A sealed electronics box in an outdoor sweeper sheds its heat through two packs of fins under its floor. We need the channel that leads a fan's air through both. Datum is the middle of the two packs, on the box's underside.

Each pack is 240 mm wide, 70 long and 30 deep, centred 140 mm ahead of and behind the datum; its air gaps run lengthwise. The fan is 120 mm square and 25 thick, with four holes on a 105 mm square, and blows upward at the datum. A wire guard 1.6 mm thick lies under it, with the same four holes. Four M4 studs stand down from the box at x ±134, y ±120.

The box slides in from the front with the channel under it, which must pass between brackets 310 mm apart. The battery's straps lie 73 mm below the box. It must come off easily, so that the fins can be blown clean. Splash and dust reach it. 200 a year.

The box's floor can be the channel's fourth side, so this is a hat section folded from one sheet. Inside it is 242 mm wide and 30.5 deep: close round the fins, so the air goes through them and not past. It is 350 mm long and ends flush with the outer ends of the packs. Air enters in the middle and leaves at both ends.

The 22 mm flanges bring the width to 286 mm, 12 clear of the bracket on each side. Depth with the fan is 31.5 + 25 = 56.5 mm, and 63.1 with its guard and 5 mm nuts. The fan's studs, 35 mm long from the floor's upper face, reach lowest: 30.5 + 35 = 65.5 mm, 7.5 above the battery's straps as the box slides in over them. Once in, the fan is 70 mm behind the battery, so the duct can drop the 30 mm that frees it from the fins: its floor is then still 73 - 31.5 - 30 = 11.5 mm above the straps.

The load is only the fan, so 1 mm 5052 will do, laser-cut and left bare. The floor has a 116 mm opening and four 4 mm holes for pressed-in studs that carry the fan.

The flange holes are 5.5 mm for M4 studs, because four bends lie between them and their errors add up. Four nuts let the whole duct down. Each goes on over a plain M4 washer, 9 mm wide and 0.8 thick: a bare M4 nut hardly covers a 5.5 mm hole, and bears on one side only where the stud is off centre. The washer still laps the hole's edge by 0.8 mm there. Flange, washer and nut take 1 + 0.8 + 5 = 6.8 mm of the studs' 8.5.

The model, in build123d:

```python
"""Fin duct."""

from math import atan2, cos, degrees, radians, sin, tan
from build123d import *

X, Y, Z = Vector(1, 0, 0), Vector(0, 1, 0), Vector(0, 0, 1)
CLEAR = {3: 3.4, 4: 4.5, 5: 5.5, 6: 6.6, 8: 9, 12: 12.5}


def polar(centre, radius, angle):
    return centre[0] + radius * cos(radians(angle)), centre[1] + radius * sin(radians(angle))


def heading(a, b):
    return degrees(atan2(b[1] - a[1], b[0] - a[0]))


def corners_of(dx, dy, centre=(0, 0)):
    return [(centre[0] + i * dx / 2, centre[1] + j * dy / 2) for i in (1, -1) for j in (1, -1)]


UNITS = {  # place in the box, size, sockets
    "Charge guard": ((-130, -550), (50, 64, 30), 4), "Main fuse": ((-72, -550), (36, 90, 35), 5), "Contactor": ((-14, -550), (56, 70, 65), 3),
    "Bus block": ((51, -550), (50, 104, 35), 7), "Converter": ((105, -420), (70, 104, 35), 7), "Traction driver": ((0, -420), (130, 120, 42), 9),
    "Roller driver": ((-110, -420), (80, 110, 36), 5), "Safety relay": ((168, -420), (45, 114, 75), 15), "Router": ((123, -550), (60, 100, 28), 6),
    "Receiver": ((65, -275), (80, 90, 30), 4), "Sonar hub": ((155, -275), (60, 90, 26), 8), "Computer": ((0, -140), (220, 120, 62), 10)}
COOLED = ("Computer", "Traction driver", "Roller driver", "Converter")  # their base plates lie on the bare floor over the fins, in heat-conducting paste
FIN_PACK = (240, 70, 30)
FIN_Y = sorted({UNITS[name][0][1] for name in COOLED})
FIN_DUCT = (FIN_PACK[0] + 2, FIN_Y[1] - FIN_Y[0] + FIN_PACK[1], FIN_PACK[2] + 0.5)
FIN_DUCT_T = 1
FIN_DUCT_FLANGE = 22
FIN_DUCT_STUDS = (268, 240)
COOLING_FAN_HOLES = (105, 105)
COOLING_FAN_BORE = 116
HIGH = (Align.CENTER, Align.CENTER, Align.MAX)
CUT = Mode.SUBTRACT


def at(point, way=Z, across=None):
    """The place whose z points along way."""
    return Plane(origin=point, z_dir=way, x_dir=across or (Y if abs(Vector(way).X) > 0.5 else X)).location


def outline(corners, mode=Mode.ADD):
    """A polygon in the open sketch; a corner (x, y, radius) is rounded."""
    points, arcs = [Vector(c[0], c[1]) for c in corners], []
    for k, corner in enumerate(corners):
        p, r = points[k], corner[2] if len(corner) > 2 else 0
        a, b = (points[k - 1] - p).normalized(), (points[(k + 1) % len(points)] - p).normalized()
        half = radians(a.get_angle(b)) / 2
        arcs.append((p + a * (r / tan(half)), p + (a + b).normalized() * (r / sin(half) - r), p + b * (r / tan(half))) if r else (p, None, p))
    edges = [Edge.make_three_point_arc(*arc) for arc in arcs if arc[1] is not None]
    edges += [Edge.make_line(arcs[k - 1][2], arc[0]) for k, arc in enumerate(arcs) if (arcs[k - 1][2] - arc[0]).length > 1e-4]
    add(Face(Wire(edges)), mode=mode)


def strip(line, thickness, radius=None):
    """The section of a folded sheet that lies to the left of the line."""
    radius, ways = radius or thickness, [heading(a, b) for a, b in zip(line, line[1:])]
    near, far = [line[0]], [polar(line[0], thickness, ways[0] + 90)]
    for p, before, after in zip(line[1:], ways, ways[1:]):
        turn = (after - before + 180) % 360 - 180
        near.append((*p, radius + thickness * (turn > 0)))
        far.append((*polar(p, thickness / cos(radians(turn / 2)), before + turn / 2 + 90), radius + thickness * (turn < 0)))
    outline(near + [line[-1], polar(line[-1], thickness, ways[-1] + 90)] + far[::-1])


def drill(points, way, diameter, depth):
    """Holes into the face that looks along way."""
    with Locations(*[at(p, way) for p in points]):
        Cylinder(diameter / 2, depth, align=HIGH, mode=CUT)


(width, length, depth), brim = FIN_DUCT, FIN_DUCT[0] / 2 + FIN_DUCT_FLANGE
with BuildPart() as part:
    with BuildSketch(Plane.XZ):
        strip([(brim, 0), (width / 2, 0), (width / 2, -depth), (-width / 2, -depth), (-width / 2, 0), (-brim, 0)], FIN_DUCT_T)
    extrude(amount=length / 2, both=True)
    drill([(0, 0, -depth)], Z, COOLING_FAN_BORE, FIN_DUCT_T)
    drill([(*p, -depth) for p in corners_of(*COOLING_FAN_HOLES)], Z, 4, FIN_DUCT_T)
    drill([(*p, 0) for p in corners_of(*FIN_DUCT_STUDS)], Z, CLEAR[5], FIN_DUCT_T)  # wide for M4: four bends lie between them; a 9 mm washer goes under each nut

result = part.part
```
